At the elbow end of a robot's upper arm, a joint housing has to be carried by a tube. Design the piece between them; its datum is the housing's face.

The housing has a Ø116 recess 3.5 mm deep, ten M6 threads on Ø134 and, on the same circle, a hole for a Ø5 × 12 pin, 9° clockwise of a thread as seen from the tube. The tube is Ø162 outside and bored Ø156 for 47 mm, with its end 4 mm from the housing's face. Two Ø5 × 12 cross pins go in flush with its outside, 26.5 mm from the housing's face; seen from the tube, they stand 45° clockwise and 27° counter-clockwise of the housing's pin. The bond to the tube is permanent. The housing must come off again.

The only access to the housing's screws is from the far end of the tube, 750 mm away, with a long driver that travels parallel to the axis on Ø134. The screws are M6 × 20 with Ø10 heads.

Three leads, 15.1 mm across together, pass the centre and are clamped on the housing side at two M3 points 35 mm apart. Peak bending is 800 N·m. Painted, indoors, 300 a year.

Access decides the shape. The screw heads must face up the tube with nothing above them, so the piece is a cup: a Ø146 bore runs down to a ledge 11 mm from the housing, where the ten heads bear. That gives each Ø10 head 1 mm to the wall. An M6 × 20 then engages 9 mm, one and a half diameters.

Outside, a spigot Ø155.8 × 45 mm takes the epoxy, 0.1 mm a side. At 800 N·m the glue sees about 1 MPa. Two Ø5 holes take cross pins. A 4 mm rim, Ø162, gives the tube a square stop and runs flush with it.

Towards the housing, a 3 mm pilot with 0.05 mm a side centres the piece, and a Ø5 pin hole clocks it. Inside the screw circle the metal thins to a 6 mm floor with a Ø24 hole for the leads and two M3 threads for their clamp.

It is turned from 6061-T6 and drilled.

CAD program (CadQuery, mm):

```python
"""Upper flange."""

import cadquery as cq
import math

CLEARANCE = {3: 3.4, 4: 4.5, 5: 5.5, 6: 6.6, 8: 9, 10: 11, 12: 13.5}
HEAD = {3: 5.5, 4: 7, 5: 8.5, 6: 10, 8: 13, 10: 16, 12: 18}
SPIGOT_PLAY = 0.05
LEAD = 0.5
TUBE_BOND = 0.1
PILOT = 3
GRIP_FLOOR = 6
TUBE_R = 12
HOUSING_R = 82
MOUTH_R = 58
COUPLING_R = 67
COUPLING = (6, 16, 10)
DOWEL = (5, 12)
TUBE_RIM = 4
LAP = 45
UPPER_SOCKET = 78
UPPER_SEAT = UPPER_SOCKET - TUBE_BOND
TUBE_PIN = (5, 12)
UPPER_PINS = (-108, -36)


def polar(r, angle):
    return r * math.cos(math.radians(angle)), r * math.sin(math.radians(angle))


# It joins a housing to one end of an arm tube, and its floor carries a cable grip
r = HOUSING_R - 1
room = COUPLING_R + HEAD[COUPLING[0]] / 2 + 1
top = TUBE_RIM + LAP
floor = GRIP_FLOOR - PILOT
bore = MOUTH_R - 8
spigot_r = MOUTH_R - SPIGOT_PLAY
# Where the screws that hold a housing on its tube flange bear.
ledge = COUPLING[1] - 1.5 * COUPLING[0] + 4

# The half section (r, z)
flange = (
    cq.Workplane("XZ")
    .polyline([
        (TUBE_R + LEAD, -PILOT),
        (spigot_r - LEAD, -PILOT),
        (spigot_r, -PILOT + LEAD),
        (spigot_r, 0),
        (r - LEAD, 0),
        (r, LEAD),
        (r, TUBE_RIM),
        (UPPER_SEAT, TUBE_RIM),
        (UPPER_SEAT, top - 1),
        (UPPER_SEAT - 1, top),
        (room, top),
        (room, ledge),
        (bore + LEAD, ledge),
        (bore, ledge - LEAD),
        (bore, floor),
        (TUBE_R + LEAD, floor),
        (TUBE_R, floor - LEAD),
        (TUBE_R, -PILOT + LEAD),
    ])
    .close()
    .revolve(360, (0, 0), (0, 1))
)

# Coupling screws
flange = (
    flange.copyWorkplane(cq.Workplane("XY"))
    .polarArray(COUPLING_R, 180 / COUPLING[2], 360, COUPLING[2])
    .circle(CLEARANCE[COUPLING[0]] / 2)
    .cutThruAll()
)

# Cable grip screws
flange = (
    flange.copyWorkplane(cq.Workplane("XY"))
    .pushPoints([(TUBE_R + 5.5, 0), (-TUBE_R - 5.5, 0)])
    .circle(3 / 2)
    .cutThruAll()
)

# The dowel's seat, reamed over a drilled core
depth = DOWEL[1] / 2
core = DOWEL[0] - 0.2
dowel_seat = (
    cq.Workplane("XZ")
    .polyline([
        (0, 0),
        (DOWEL[0] / 2, 0),
        (DOWEL[0] / 2, depth),
        (core / 2, depth),
        (core / 2, depth + 1),
        (0, depth + 1 + 0.3 * core),
    ])
    .close()
    .revolve(360, (0, 0), (0, 1))
)
flange = flange.cut(dowel_seat.translate((*polar(COUPLING_R, 2.25 * 360 / COUPLING[2]), 0)))

# Pins through the wall that sits in the tube
pin_hole = cq.Workplane("YZ", origin=(0, 0, TUBE_RIM + LAP / 2)).circle(TUBE_PIN[0] / 2).extrude(r)
for angle in UPPER_PINS:
    flange = flange.cut(pin_hole.rotate((0, 0, 0), (0, 0, 1), -angle))

result = flange
```
